Between the end cap and the barrel of an air cylinder, one piece must close the 32 mm bore, lead the air in and form the spigot that traps air for a soft stop over about the last 20 mm. Measured from the cap's face, the barrel starts at 1.5 mm and the piston's nose stops at 17.5 mm on a 1.5 mm rubber ring, whose six notches let the air through; the nose has a 12.5 mm blind hole, 27.5 mm deep, with a lip seal for a 10 mm spigot. The cap stands on four 10.5 mm bosses on a 36 mm square, has a 13 mm centring hole, and takes the trapped air through one hole 10.5 mm off centre, in any of four cap positions. A steel band, 6.8 × 0.25 mm, shuts the barrel's slot from inside and leaves the bore 15.6 mm from the axis. A nut under it, 7.6 mm along the bore, 6.4 mm wide and 3 mm thick, clamps it 6.5 mm from the cap's face, and the tip of its screw comes to 11.7 mm from the axis. Outside, over the slot, a plastic clamp cover 21.2 mm wide reaches 30 mm from the axis and stops 1.75 mm short of the cap. Supply is 8 bar at -10 to +80 °C, and 10,000 pieces a year are needed.

Grooves, channels and a hollow spigot in one piece point to moulding, and glass-filled nylon keeps the spigot stiff when warm.

The flange is 1.4 mm thick in a 1.5 mm gap, with 10.8 mm holes round the bosses, so the cap screws never squeeze the plastic. Behind it a 31.9 mm plug carries an O-ring groove. Both have a flat under the steel band, and a window in the flange lets the band out. A pocket in the plug, with its floor 11.1 mm from the axis, takes the nut and clears the screw's tip by 0.6 mm. A tab on the flange fills the gap between clamp cover and cap.

The spigot is 10 mm outside and 6 mm inside, and reaches 25 mm past the piston's stop, within the 27.5 mm hole. Two 1.6 mm holes lead the trapped air to a ring channel at 10.5 mm radius, so the cap's hole meets it in every position. An O-ring groove on each side seals the channel. Six ribs in the hollow plug back the rubber ring.

CAD program (CadQuery, mm):

```python
"""Cushion tube. The flange's back, at z = 0, lies on the cap; plug and tube point into the bore."""

from math import radians, sqrt, tan
import cadquery as cq

BORE, STROKE, LENGTH = 32, 350, 600
CAP_L = 25.5
CAP_GRID = 36
BOSS_D, BOSS_H = 10.5, 1.5  # each cap stands on the barrel with four bosses, metal on metal
BARREL_L = LENGTH - 2 * (CAP_L + BOSS_H)
BARREL_END = BARREL_L / 2
CAP_SEAT = BARREL_END + BOSS_H
DRAFT, FINE_DRAFT, SHUT_OFF = 1, 0.6, 3
VALLEY = 22
INNER_W = 6.8
INNER_Z = sqrt(BORE**2 - INNER_W**2) / 2  # its flat underside is a chord of the bore
HOOD_W = 21.2
HOOD_TOP = 30
HOOD_WALL = 1
INNER_SCREW_X = BARREL_END - 5
NUT_L = 7.6
NUT_W = 6.4
FLANGE_T, EYE_D, EYE_HOLE = BOSS_H - 0.1, 13.2, BOSS_D + 0.3  # the flange lies round the cap's bosses, and takes none of the screws' force
TAIL_WAY_W, TAIL_WAY_H, TAIL_WAY_Z = INNER_W + 0.6, 1.3, 15.3
PLUG_D, PLUG_L, PLUG_HOLLOW, PLUG_FLOOR = 31.9, 14.6, 23.6, 3.5
PLUG_GROOVE_D = 28
PLUG_GROOVE_AT = 10.1
PLUG_GROOVE_W = 3.2
TUBE_D, TUBE_BORE, TUBE_L = 10, 6, 25
PILOT_D, PILOT_L = 13, 3
INNER_RING, OUTER_RING, FACE_GROOVE_W, FACE_GROOVE_DEPTH = (14, 1.5), (25, 1.5), 2.1, 1.1
BLEED_R, BLEED_D = 10.5, 1.6
NUT_FLOOR, PLUG_RIBS = 11.1, 6
NOSE = 82  # from the piston's middle
BUMPER_FACE = CAP_SEAT - STROKE / 2 - NOSE  # from the cap


def spaced(count, pitch):
    return [(k - (count - 1) / 2) * pitch for k in range(count)]


CAP_SCREWS = [(y, z) for y in spaced(2, CAP_GRID) for z in spaced(2, CAP_GRID)]


def slope(angle):
    return tan(radians(angle))


def turned(points):
    """A solid of revolution about Z from (radius, z) points."""
    return cq.Workplane("XZ").polyline(points).close().revolve(360, (0, 0, 0), (0, 1, 0))


def bar(points):
    """A bar along X, wider than the bore, from (y, z) points."""
    return cq.Workplane("YZ").polyline(points).close().extrude(BORE, both=True)


def plug_groove():
    """Its floor has a flat under the band, so that the O-ring is squeezed alike all round."""
    plane = cq.Workplane("XY", origin=(0, 0, -FLANGE_T - PLUG_GROOVE_AT))
    ring = plane.circle(BORE / 2 + 1).circle(PLUG_GROOVE_D / 2).extrude(-PLUG_GROOVE_W)
    flat = plane.center(0, INNER_Z - (BORE - PLUG_GROOVE_D) / 2 + 0.5).rect(INNER_W + 2, 1).extrude(-PLUG_GROOVE_W)
    return ring.union(flat)


def nut_pocket(height=5):
    return (
        cq.Workplane("XZ", origin=(0, NUT_FLOOR, INNER_SCREW_X - CAP_SEAT))
        .sketch()
        .rect(NUT_W + 0.2, NUT_L + 0.4)
        .vertices()
        .fillet(1)
        .finalize()
        .extrude(-height, taper=-DRAFT)
    )


def tail_way():
    """The window in the flange that the inner band's tail passes, and that centres the band under the slot."""
    return (
        cq.Workplane("XY", origin=(0, TAIL_WAY_Z + TAIL_WAY_H / 2, -FLANGE_T))
        .sketch()
        .rect(TAIL_WAY_W, TAIL_WAY_H)
        .vertices()
        .fillet(0.3)
        .finalize()
        .extrude(FLANGE_T, taper=-SHUT_OFF)
    )


def tube_bore():
    tip = -BUMPER_FACE - TUBE_L
    return turned([(0, PILOT_L), (TUBE_BORE / 2 + (PILOT_L - tip) * slope(FINE_DRAFT), PILOT_L), (TUBE_BORE / 2, tip), (0, tip)])


rim, tip = -FLANGE_T - PLUG_L, -BUMPER_FACE - TUBE_L
radius = lambda z: TUBE_D / 2 + (z + BUMPER_FACE + TUBE_L / 2) * slope(FINE_DRAFT)
pilot = PILOT_D / 2 - 0.1

hood = (  # fills the gap between clamp cover and cap
    cq.Workplane("XY")
    .center(0, HOOD_TOP - HOOD_WALL - HOOD_TOP / 4)
    .rect(HOOD_W - 2 * HOOD_WALL, HOOD_TOP / 2)
    .extrude(-FLANGE_T)
    .edges("|Z")
    .fillet(2)
)
flange = (
    cq.Workplane("XY")
    .rect(2 * VALLEY, 2 * VALLEY)
    .extrude(-FLANGE_T)
    .union(cq.Workplane("XY").pushPoints(CAP_SCREWS).circle(EYE_D / 2).extrude(-FLANGE_T))
    .union(hood)
    .edges("|Z")
    .filter(lambda e: abs(max(abs(e.Center().x), abs(e.Center().y)) - VALLEY) < 1e-3)  # the kinks along the square's sides
    .fillet(0.5)
    .cut(cq.Workplane("XY").pushPoints(CAP_SCREWS).circle(EYE_HOLE / 2).extrude(-FLANGE_T))
)

# plug, with a flat under the band
flat = INNER_Z - 0.05
inset, chamfer_inset = PLUG_L * slope(DRAFT), (PLUG_L - 0.4) * slope(DRAFT)
plug = turned([
    (0, -FLANGE_T),
    (PLUG_D / 2, -FLANGE_T),
    (PLUG_D / 2 - chamfer_inset, rim + 0.4),
    (PLUG_D / 2 - inset - 0.4, rim),
    (0, rim),
]).cut(bar([
    (flat, -FLANGE_T),
    (flat - chamfer_inset, rim + 0.4),
    (flat - inset - 0.4, rim),
    (BORE, rim),
    (BORE, -FLANGE_T),
]))

# the hollow leaves a 2 mm wall under the nut
wall = NUT_FLOOR - 1.5
inset = (-rim - PLUG_FLOOR) * slope(DRAFT)
hollow = turned([
    (0, rim),
    (PLUG_HOLLOW / 2, rim),
    (PLUG_HOLLOW / 2 - inset, -PLUG_FLOOR),
    (0, -PLUG_FLOOR),
]).cut(bar([
    (wall, rim),
    (wall + 2, rim),
    (wall + 2 + inset, -PLUG_FLOOR),
    (wall - inset, -PLUG_FLOOR),
]))

ribs = (  # ribs under the bumper
    cq.Workplane("XY", origin=(0, 0, -PLUG_FLOOR))
    .polarArray((PLUG_HOLLOW + TUBE_D) / 4, 180 / PLUG_RIBS, 360, PLUG_RIBS)
    .rect((PLUG_HOLLOW - TUBE_D) / 2 + 0.8, 1.8)
    .extrude(rim + PLUG_FLOOR, taper=FINE_DRAFT)
)

body = (
    flange.union(plug)
    .cut(hollow)
    .union(ribs)
    .cut(plug_groove())
    .cut(nut_pocket())
    .cut(tail_way())
    .union(turned([(0, -1), (radius(-1), -1), (radius(tip + 2), tip + 2), (TUBE_BORE / 2 + 0.6, tip), (0, tip)]))
    .union(turned([(0, 0), (pilot, 0), (pilot - 0.03, PILOT_L - 0.5), (pilot - 0.5, PILOT_L), (0, PILOT_L)]))
    .cut(tube_bore())
)

# two O-ring grooves, and between them the ring channel that leads the trapped air to the cap's hole
for middle, width in ((sum(OUTER_RING) / 2, FACE_GROOVE_W), (BLEED_R, BLEED_D + 0.1), (sum(INNER_RING) / 2, FACE_GROOVE_W)):
    body = body.cut(cq.Workplane("XY").circle(middle + width / 2).circle(middle - width / 2).extrude(-FACE_GROOVE_DEPTH))

bleed = turned([(0, 0), (BLEED_D / 2, 0), (BLEED_D / 2 - PLUG_FLOOR * slope(DRAFT), -PLUG_FLOOR), (0, -PLUG_FLOOR)])
for x in (BLEED_R, -BLEED_R):
    body = body.cut(bleed.translate((x, 0, 0)))

result = body
```
